- Job: a middle reduction of 3 to 1 in a toy's walking drive. The same piece serves on two neighbouring shafts, so 200,000 are needed a year.
- Shaft: fixed steel pin, 2.0 across. The gear turns on it at up to 670 rpm, greased.
- Datum: the lower of two thrust bosses, each 4 across; the upper one is 7.3 above it.
- Driven by a 10-tooth pinion, module 0.5, 20°, shift +0.3, 10 mm away. It covers heights 0 to 3.5 in both places.
- Drives, in one place, a 30-tooth wheel 10 mm away at heights 4.2 to 6.6; in the other, a 42-tooth wheel 13 mm away at 4.0 to 7.0. Both have shift −0.3.
- Worst tooth load: 9.5 N, on the 42-tooth wheel.
- Nothing may reach beyond 8.2 mm from the axis.

Centre distance and module settle the teeth. Ten millimetres at module 0.5 is 40 teeth in all, so the driven wheel has 30. The 42-tooth wheel at 13 mm leaves 10 for the pinion. I mould both in one piece of acetal, which runs on greased steel without a bush.

A 10-tooth pinion is undercut at the root, so it gets a shift of +0.3, and the wheel −0.3 to keep the centres. With 9.5 N on 3 mm of face and a form factor of 0.3, the root sees 9.5/(3 × 0.5 × 0.3) = 21 MPa.

The wheel is 2.4 wide and the pinion 4.2, long enough to cover the driven wheel in either place. Wheel tips are 0.05 mm longer than standard, to stay in mesh when the play is taken up. At 15.8 across, the wheel stays inside its room. A 0.5 mm hub keeps its face off the boss, and the 2.1 bore runs freely.

The model, in CadQuery:

```python
"""Compound gear. Z = 0 is the wheel's lower face, 0.5 above the lower thrust boss when the hub rests on it; the pinion points up."""

import math
import cadquery as cq

PIN_DRAFT = 0.6
MODULE, PRESSURE_ANGLE, SHIFT, BACKLASH = 0.5, 20, 0.3, 0.06
LONG_TIP = 0.1  # modules: the wheels' teeth are so much longer, and stay in mesh when all play is taken up
BORE_PLAY = 0.1
PINION_TEETH = 10
WHEEL_TEETH = 30
SHAFT_D = 2
WHEEL_W, PINION_W, GEAR_HUB = 2.4, 4.2, 0.5


def slope(degrees):
    return math.tan(math.radians(degrees))


def polar(radius, degrees):
    return radius * math.cos(math.radians(degrees)), radius * math.sin(math.radians(degrees))


COMPOUND_L = WHEEL_W + PINION_W


def half_tooth(count, shift, r):
    """Half the angle of an involute tooth at radius r, in radians."""
    pitch, pressure = MODULE * count / 2, math.radians(PRESSURE_ANGLE)
    involute = lambda angle: math.tan(angle) - angle
    return (MODULE * (math.pi / 2 + 2 * shift * math.tan(pressure)) - BACKLASH) / (2 * pitch) + involute(pressure) - involute(math.acos(min(pitch * math.cos(pressure) / r, 1)))


def teeth(count, shift):
    """The outline of an involute spur gear, with a tooth on its X axis."""
    pitch = MODULE * count / 2
    base = pitch * math.cos(math.radians(PRESSURE_ANGLE))
    root = pitch - MODULE * (1.25 - shift + LONG_TIP * (count == PINION_TEETH))
    tip = pitch + MODULE * (1 + shift + LONG_TIP * (count > PINION_TEETH))
    middle = (base + tip) / 2

    def at(k, r, side):
        return polar(r, 360 * k / count + side * math.degrees(half_tooth(count, shift, r)))

    outline = cq.Workplane("XY").moveTo(*at(0, root, -1))
    for k in range(count):
        if k:
            outline = outline.lineTo(*at(k, root, -1))
        outline = (
            outline.lineTo(*at(k, base, -1))
            .threePointArc(at(k, middle, -1), at(k, tip, -1))
            .lineTo(*at(k, tip, 1))
            .threePointArc(at(k, middle, 1), at(k, base, 1))
            .lineTo(*at(k, root, 1))
        )
    return outline.close()


def spur(count, shift, low, high):
    return teeth(count, shift).extrude(high - low).translate((0, 0, low))


hub = cq.Solid.makeCone(
    2, 2 - GEAR_HUB * slope(PIN_DRAFT), GEAR_HUB, cq.Vector(0, 0, 0), cq.Vector(0, 0, -1)
)

result = (
    spur(WHEEL_TEETH, -SHIFT, 0, WHEEL_W)
    .union(spur(PINION_TEETH, SHIFT, WHEEL_W, COMPOUND_L))
    .union(cq.Workplane(obj=hub))
    .faces(">Z")
    .workplane(origin=(0, 0, 0))
    .hole(SHAFT_D + BORE_PLAY)
)
```
